Front cover of a robot controller, taken off by an electrician for wiring and fuses.

Measured from the case's left side (x) and underside (z):

- It closes the front between the case's side walls, whose inner faces are at x = 1.9 and 502.1.
- Below, it ends above a fixed ledge whose top is at z = 80. Above, the case's top sheet begins at z = 367.
- The side walls have 4.5 mm holes for M4 screws, 14 mm behind the front plane, at z = 114 and 329. The screws go in from outside.
- A quarter-turn lock with a 22 mm neck goes at x 32, z 220.
- Two M4 screws go into the face from the front, at x 223 and 306, z 151.
- An earth wire is attached inside, so bare metal must be weldable.
- A fan and wiring begin 35 mm behind the front.
- Load: a push by hand, 100 N. Indoors, IP20.

Quantity: 300 a year.

The side screws decide the shape. They enter through the case's walls, so the cover needs something to screw into 14 mm behind its face. Two flanges, 24 mm deep, provide it: the nut sits near their middle with 10 mm of sheet behind it. They also stiffen the face against a push.

Material is 1.9 mm DC01, cut by laser and folded twice. Top and bottom stay unfolded, since ledge and top sheet lie close to them: the cover runs from z = 81 to 365, 1 mm above the ledge and 2 mm under the top.

Across its flanges it measures 499.2 mm, which leaves 0.5 mm at each side of the case's inside. At the full 500.2 mm it would have no play and wouldn't slide in: the paint on both flanges and both walls takes about 0.3 mm, and the folds of cover and case may each be out by 0.3 mm, 0.9 mm in all. The screws draw the flanges against the walls.

Four 5.4 mm holes in the flanges take M4 clinch nuts, and a 22.5 mm hole takes the lock. The face has two more clinch holes, 83 mm apart.

The part in build123d (millimetres):

```python
"""Controller door. x and z are the brief's; y = 0 is the middle of the case's depth, and the front lies at y = -135."""

import math
from types import SimpleNamespace as Sizes
from build123d import *

def sin(angle):
    return math.sin(math.radians(angle))


def tan(angle):
    return math.tan(math.radians(angle))


NECK, MOTOR_NECK = 22, 25  # threaded necks of panel devices, M22 x 1 and M25 x 1.5
CLEAR = {2: 2.4, 2.5: 2.9, 3: 3.4, 4: 4.5, 5: 5.5, 6: 6.6, 8: 9, 10: 11, 12: 13.5, NECK: 22.5, MOTOR_NECK: 25.5}
CLINCH = {4: (5.4, 7.9), 5: (6.4, 8.7)}  # self-clinching nuts: hole, body
THIN = 1.9
BEND_R = 3
THIN_R = 2
BOX = Sizes(x=200, length=504, y=135, height=369, strip=74, recess=20, bearer=31.75, grip=132)
BOX_FACE_SCREWS = [(223, 151), (306, 151)]
BOX_DOOR_SCREWS = (BOX.strip + 40, BOX.height - 40)
BOX_LOCK = (32, 220)
DOOR_PLAY = 0.5  # between each flange and the case's wall, for paint and the folds' tolerance
CUT = Mode.SUBTRACT


def outline(points):
    """A face through points (x, y); a third number breaks that corner: a chamfer, or if negative a radius."""
    edges, ends = [], []
    for before, here, after in zip([points[-1], *points], points, [*points[1:], points[0]]):
        corner, size = Vector(*here[:2]), here[2] if len(here) > 2 else 0
        back, on = ((Vector(*p[:2]) - corner).normalized() for p in (before, after))
        half = back.get_angle(on) / 2
        leg = size if size >= 0 else -size / tan(half)
        ends.append((corner + back * leg, corner + on * leg))
        if size > 0:
            edges.append(Edge.make_line(*ends[-1]))
        elif size < 0:
            crown = corner + (back + on).normalized() * -size * (1 / sin(half) - 1)
            edges.append(Edge.make_three_point_arc(ends[-1][0], crown, ends[-1][1]))
    edges += [Edge.make_line(a[1], b[0]) for a, b in zip(ends, [*ends[1:], ends[0]]) if (a[1] - b[0]).length > 1e-6]
    return Face(Wire(edges))


def revolved(points):
    """The solid that a half section (r, z) sweeps about z."""
    return Solid.revolve(Plane.XZ * outline(points), 360, Axis.Z)


def turned(points, mode=Mode.ADD):
    add(revolved(points), mode=mode)


def sleeve(inside, outside, z0, z1, mode=Mode.ADD, edge=0):
    turned([(inside / 2, z0, edge), (outside / 2, z0, edge), (outside / 2, z1, edge), (inside / 2, z1, edge)], mode)


def drilled(d, depth):
    sleeve(0, d, -depth, 0, CUT)


def strip(path, t, radius=BEND_R):
    """The section of a folded sheet: path is one face, and the metal lies to its left."""
    points = [Vector(*p) for p in path]
    ways = [(b - a).normalized() for a, b in zip(points, points[1:])]
    lefts = [Vector(-w.Y, w.X) for w in ways]
    near, far = [path[0]], [tuple(points[0] + lefts[0] * t)[:2]]
    for k in range(1, len(path) - 1):
        outside = ways[k - 1].cross(ways[k]).Z > 0
        mitre = points[k] + (lefts[k - 1] + lefts[k]) * (t / (1 + lefts[k - 1].dot(lefts[k])))
        near.append((*path[k], -radius - t * outside))
        far.append((mitre.X, mitre.Y, -radius - t * (not outside)))
    return outline([*near, path[-1], tuple(points[-1] + lefts[-1] * t)[:2], *far[::-1]])


def along_z(face, z0, z1, mode=Mode.ADD):
    extrude(Pos(0, 0, z0) * face, z1 - z0, dir=(0, 0, 1), mode=mode)


FACING_FRONT = Rot(90, 0, 0)
FACING_LEFT = Rot(0, -90, 0)
FACING_RIGHT = Rot(0, 90, 0)
BOX_TOP = BOX.height - THIN - THIN_R  # of what stands inside the shell

b = BOX
x0, x1 = THIN + DOOR_PLAY, b.length - THIN - DOOR_PLAY  # the flanges' outer faces
with BuildPart() as door:
    along_z(strip([(x0, 24 - b.y), (x0, -b.y), (x1, -b.y), (x1, 24 - b.y)], THIN, THIN_R), b.strip + 7, BOX_TOP)
    with Locations(Pos(BOX_LOCK[0], -b.y, BOX_LOCK[1]) * FACING_FRONT):
        drilled(CLEAR[NECK], THIN)
    with Locations(*[Pos(x, -b.y, z) * FACING_FRONT for x, z in BOX_FACE_SCREWS]):
        drilled(CLINCH[4][0], THIN)
    for z in BOX_DOOR_SCREWS:
        with Locations(Pos(x0, 14 - b.y, z) * FACING_LEFT, Pos(x1, 14 - b.y, z) * FACING_RIGHT):
            drilled(CLINCH[4][0], THIN)

result = door.part
```
